This is the crossbeam on which two torch heads slide outwards from the middle of a welding carriage. Datum: beam centre, with y = 0 at its open front face and y rearward.

- A 100 mm wide riser behind holds it with M6 screws at x ±25, z −12 and 5.
- Two saddles, 60 long and 36 high, reach 19 mm in from the front. Their centres travel from 95 to 370 mm each side and must stop at both ends.
- They run on two 6 mm hardened rods at z ±20.1, y 5. Play must be adjustable over the whole length.
- A Tr12 screw enters from each end at y 11.
- End plates take M4 screws at z ±26.5, y 4.75 and 20.25. Plate and knob add 47 mm per end; the whole may be 1,000 mm wide.

Each head weighs 48 N, centred up to 438 mm out and about 160 mm in front. Spatter and dust are normal. Build rate: 200 a year.

A saddle centred at 370 mm ends at 400, so the beam is 800 mm long and its end plates are the outer stops. Two M4 screws in the back, at x ±61.5, stop the saddles inwards.

A constant section with rod seats suits an extrusion in 6063-T6, sawn, drilled and tapped. The channel is 62 × 25 mm with a 37.4 × 20 mm cavity, which leaves 12.3 mm lips for the rods and end screws. Each rod seat is 6.2 mm wide with a 5.6 mm mouth, so the rod goes in from the end and cannot fall out. The upper seat is 0.3 mm longer. Sixteen M4 pressure screws at 50 mm pitch push its rod towards the saddle. Nothing covers the open face, so spatter and dust can settle on the lower rod and the Tr12 screws; these must be wiped clean and greased before a saddle is moved.

Bending is small: 48 × 0.388 = 19 N m on roughly 12,000 mm³ is about 1.6 MPa. An open channel is weaker in twist. The head hangs about 190 mm in front of the section's shear centre, which makes 9 N m; over the 320 mm from riser to saddle, with a torsion constant of roughly 17,000 mm⁴, that turns the beam by about 0.4°. The head's centre sags about 1.2 mm, and the torch, farther forward, somewhat more. The sag shrinks as the saddle comes in, so it must be set out again at the head whenever the saddle has been moved far; it should be measured.

CAD program (FreeCAD, mm):

```python
"""Beam."""

import FreeCAD as App
import Part
from FreeCAD import Vector

X = Vector(1, 0, 0)
Y = Vector(0, 1, 0)
DOWN = Vector(0, 0, -1)
PITCH = {2: 0.4, 3: 0.5, 4: 0.7, 5: 0.8, 6: 1, 8: 1.25, 16: 2}
CLEAR = {2: 2.4, 3: 3.4, 4: 4.5, 5: 5.5, 6: 6.6, 8: 8.5}
HEAD = {2: 3.8, 3: 5.5, 4: 7, 5: 8.5, 6: 10, 8: 13}
BEAM_L = 800
BEAM_PITCH = 50
RAIL_W, RAIL_D, CHANNEL_W, CHANNEL_D = 62, 25, 37.4, 20
ROD_D, ROD_IN, ROD_SEAT, ROD_SEAT_AT, ROD_SET = 6, 5, 6.2, 20, 0.3  # the seat's mouth is 5.6 wide, and keeps its rod in
ROD_OUT = ROD_SEAT_AT + (ROD_SEAT - ROD_D) / 2
CAP_PITCH = (53, 15.5)
BEAM_SCREWS = [(x, z) for x in (-25, 25) for z in (-12, 5)]
SADDLE_L = 60
CROSS_TRAVEL = 275
SADDLE_OUT = (BEAM_L - SADDLE_L) / 2
STOP_X, STOP_Z = SADDLE_OUT - CROSS_TRAVEL - (SADDLE_L + HEAD[4]) / 2, -13


def grid(across, along):
    return [(a * across / 2, b * along / 2) for a in (-1, 1) for b in (-1, 1)]


def both(size):
    return -size / 2, size / 2


def holes(points, way, d, depth):
    """Holes that start at the points and run along way."""
    return [Part.makeCylinder(d / 2, depth, Vector(*p), way) for p in points]


def tapped(points, way, m, depth):
    """Blind threads, drilled two pitches deeper."""
    return holes(points, way, m, depth) + holes(points, way, m - PITCH[m], depth + 2 * PITCH[m])


def channel():
    """z across, y from the open face to the back; each lip holds a guide rod, and pressure screws set the one in the oblong seat."""
    end = -BEAM_L / 2
    w = RAIL_W / 2
    outline = [
        (0, -w + 0.8), (0, w - 0.8), (0.8, w), (RAIL_D - 2, w),
        (RAIL_D, w - 2), (RAIL_D, -w + 2), (RAIL_D - 2, -w), (0.8, -w),
    ]
    points = [Vector(end, y, z) for y, z in outline]
    body = Part.Face(Part.makePolygon(points + points[:1])).extrude(X * BEAM_L)

    groove = Part.makeBox(BEAM_L, 2 * CHANNEL_D, CHANNEL_W, Vector(end, -CHANNEL_D, -CHANNEL_W / 2))
    corners = [e for e in groove.Edges if e.CenterOfMass.y > CHANNEL_D - 0.01 and e.Length > BEAM_L - 0.01]
    groove = groove.makeFillet(0.4, corners)

    r = ROD_SEAT / 2
    round_seat = Part.makeCylinder(r, BEAM_L, Vector(end, ROD_IN, -ROD_SEAT_AT), X)

    near, far = ROD_SEAT_AT, ROD_SEAT_AT + ROD_SET
    a, b = Vector(end, ROD_IN - r, near), Vector(end, ROD_IN + r, near)
    c, d = Vector(end, ROD_IN + r, far), Vector(end, ROD_IN - r, far)
    oblong = Part.Wire([
        Part.Arc(a, Vector(end, ROD_IN, near - r), b).toShape(),
        Part.LineSegment(b, c).toShape(),
        Part.Arc(c, Vector(end, ROD_IN, far + r), d).toShape(),
        Part.LineSegment(d, a).toShape(),
    ])
    oblong_seat = Part.Face(oblong).extrude(X * BEAM_L)

    return body.cut(groove).cut(round_seat).cut(oblong_seat).removeSplitter()


def cap_screws():
    return [(x, RAIL_D / 2 + y) for x, y in grid(*CAP_PITCH)]


def pressure_screws():
    return range((BEAM_PITCH - BEAM_L) // 2, BEAM_L // 2, BEAM_PITCH)


cuts = []
for s in (-1, 1):
    cuts += tapped([(s * BEAM_L / 2, y, z) for z, y in cap_screws()], Vector(-s, 0, 0), 4, 12)
cuts += holes([(x, ROD_IN, RAIL_W / 2) for x in pressure_screws()], DOWN, 4, RAIL_W / 2 - ROD_OUT)
cuts += holes([(x, CHANNEL_D, z) for x, z in BEAM_SCREWS], Y, CLEAR[6], RAIL_D)
cuts += holes([(x, CHANNEL_D, STOP_Z) for x in both(2 * STOP_X)], Y, 4, RAIL_D)

beam = channel().cut(cuts).removeSplitter()

result = beam
Part.show(result)
```
